In a transformer, one conductor must run from the first coil's start, at the far left, to the third input terminal, at the far right, crossing five live terminals on the way. An insulating board, 12 mm thick, covers these.

The datum is the middle of the board's top, on the line of the run:
- the board reaches 233 mm to each side and has two 8 mm holes for M6 bolts at ±150;
- at the left, an aluminium tab lies 12 mm below the datum, from -320 to -255, with a 9 mm hole at -267 for an M8 bolt; it is already on its finished coil;
- at the right, the terminal's flat tail lies 12 mm below, from 280 to 320; this terminal comes loose and can be joined beforehand;
- live nuts stand 25 mm in front of the line; keep 12 mm from them.

Current is 78 A, in air up to 90 °C. Build rate: 2,000 a year.

The board already insulates the five terminals, so the link simply runs along its top and steps down at each end. It is a flat aluminium 6101 bar, 20 x 4 mm, bent, drilled and tinned.

Its width leaves 15 mm to the live nuts in front. The full section carries 78 / 80 = 1.0 A/mm², and 1.5 across a 6.6 mm bolt hole, which is modest even in hot air.

Each end is cranked down by 12 mm at 45°, the board's thickness, to lie flat on its neighbour. The cranks start 239 mm from the middle, just past the board's ends. Inside bend radii are 6 mm.

The right end covers the terminal's tail and is welded to it on the bench. The left end has a 9 mm hole and is bolted, so no welding is needed beside a finished coil. Two M6 bolts hold the long run to the board.

CAD program (build123d, mm):

```python
"""Delta link. Closes the delta; the board lies between it and the terminals that it crosses. The origin is under the middle of its run."""

from math import radians, tan
from build123d import *

CLEAR = {6: 6.6, 8: 9, 10: 11, 12: 13.5}  # ISO 273, medium
LEG_PITCH = 200
LEG_XS = (-LEG_PITCH, 0, LEG_PITCH)
BAR_W = 40
BOARD_T = 12
LINK_W, LINK_T, LINK_R = 20, 4, 6  # the delta link's section and bend radius
LINK_SLOPE, LINK_HEEL_X, LINK_BOLTS = 45, 251, 300  # its cranks, and its bolts in the board
LINK_JOINT_X = -267
LINK_END = 12
H_XS = [x + LEG_PITCH / 2 for x in LEG_XS]


def bent(plane, middle, thickness, radius=None):
    """The section of a strip that is bent along its middle line."""
    with BuildSketch(plane) as section:
        with BuildLine():
            FilletPolyline(*middle, radius=(radius or thickness) + thickness / 2)
        trace(line_width=thickness)
    return section.sketch


def link_line():
    """The delta link's middle line as (x, z): from its tab up onto the board, and down onto the tail of H3."""
    knee, high, low = LINK_HEEL_X - BOARD_T / tan(radians(LINK_SLOPE)), LINK_T / 2, LINK_T / 2 - BOARD_T
    return [(LINK_JOINT_X - LINK_END, low), (-LINK_HEEL_X, low), (-knee, high), (knee, high), (LINK_HEEL_X, low), (H_XS[-1] + BAR_W / 2, low)]


with BuildPart() as link:
    extrude(bent(Plane.XZ, link_line(), LINK_T, LINK_R), LINK_W / 2, both=True)
    with GridLocations(LINK_BOLTS, 0, 2, 1):
        Hole(CLEAR[6] / 2)
    with Locations((LINK_JOINT_X, 0)):
        Hole(CLEAR[8] / 2)

result = link.part
```
